This deck closes the top of a toy car's body and carries its battery box. Positions are in mm from the middle of the drive shaft: x across, y to the tail, z up.
- Side plates: inner faces at x ±9.6, 3 thick. Their slots are 2.95 high at z 13, 13.4 long at y 1 and 37.5; a notch open at the top is 14.9 long at y 75.3.
- Chest plate: from y -15.4 to -12.4, with a slot 10.4 by 2.95 at z 13.
- Motor below, up to z 11.15.
- Battery box above, on tape 18 wide and 40 long centred at y 70.
- A socket 6 wide and 10 long hangs underneath, its mouth at y 99, in a cable tie 2.5 wide and 1 thick at y 92.
- Load: 40 N down through the box.
- Indoors, glued by children; 2,000 a year.

Everything here lies in one plane, so the deck is laser-cut from 3 mm MDF. Its underside at z 11.5 clears the motor by 0.35 mm.

Three tabs a side reach the outer faces of the side plates. They are 13.5, 13.5 and 15 mm long, 0.1 mm over their slots, so they grip while the glue sets. Chamfers of 0.3 mm help a child start them. A 10.5 mm tongue at the front passes through the chest plate and ends in a rounded nose.

The tape spreads the 40 N over nearly the full 19.2 mm span: 40 × 19.2 / 8 = 96 N mm. On the 15 mm length of the rear tabs alone that is 4.3 MPa, against about 23 for MDF.

The deck runs on to y 99, level with the socket's mouth. Two 3.2 mm holes, 7.8 mm apart, let the tie pass close to the socket's sides.

CAD program (FreeCAD, mm):

```python
"""Upper deck. x and y count from the middle of the drive shaft, z from the deck's underside, which lies 11.5 above it."""

import FreeCAD as App
import Part
from FreeCAD import Vector

SHEET = 3
INNER = 9.6
OUTER = INNER + SHEET
FRONT_Y = -12.4
FRONT_TAB = (1, 13.5)  # middle and length
UPPER_TABS = [FRONT_TAB, (37.5, 13.5)]
SEAT_TAB = (75.3, 15)
UPPER_END_Y = 99
TIE_Y, TIE_HOLE_X, TIE_HOLE_D = 92, 3.9, 3.2  # holes for the socket's cable tie: place, distance from the middle, diameter
LEAD_IN = 0.3
TONGUE_W, TONGUE_FLAT, TONGUE_OUT, TONGUE_R = 10.5, 1.2, 3, 2


def upright_edges(shape):
    """The edges through the sheet's thickness."""
    return [e for e in shape.Edges if len(e.Vertexes) == 2 and abs(e.CenterOfMass.z - SHEET / 2) < 1e-3]


def corners_at(shape, points):
    """The sheet's corners that lie at the given points."""
    return [e for e in upright_edges(shape)
            if any(abs(e.CenterOfMass.x - x) + abs(e.CenterOfMass.y - y) < 1e-3 for x, y in points)]


def both_sides(points):
    return [(side * x, z) for x, z in points for side in (1, -1)]


def deck_plate(tabs, end_y):
    """A deck with tabs for both sides and a rounded tongue for the chest plate."""
    chest_y = FRONT_Y - SHEET
    left, right = both_sides([(TONGUE_W / 2, chest_y - TONGUE_FLAT)])
    points = [right, (right[0], FRONT_Y), (-INNER, FRONT_Y), (-INNER, end_y), (INNER, end_y), (INNER, FRONT_Y), (left[0], FRONT_Y), left]
    sides = Part.makePolygon([Vector(x, y, 0) for x, y in points])
    tip = Part.Arc(Vector(*left, 0), Vector(0, chest_y - TONGUE_OUT, 0), Vector(*right, 0)).toShape()
    plate = Part.Face(Part.Wire(sides.Edges + [tip])).extrude(Vector(0, 0, SHEET))
    plate = plate.makeFillet(TONGUE_R, corners_at(plate, [left, right]))
    bars = [Part.makeBox(2 * OUTER, length, SHEET, Vector(-OUTER, y - length / 2, 0)) for y, length in tabs]
    plate = plate.multiFuse(bars).removeSplitter()
    return plate.makeChamfer(LEAD_IN, [e for e in upright_edges(plate) if abs(e.CenterOfMass.x) > OUTER - LEAD_IN])


deck = deck_plate([*UPPER_TABS, SEAT_TAB], UPPER_END_Y)
for x, y in both_sides([(TIE_HOLE_X, TIE_Y)]):
    deck = deck.cut(Part.makeCylinder(TIE_HOLE_D / 2, SHEET + 2, Vector(x, y, -1)))

result = deck
Part.show(result)
```
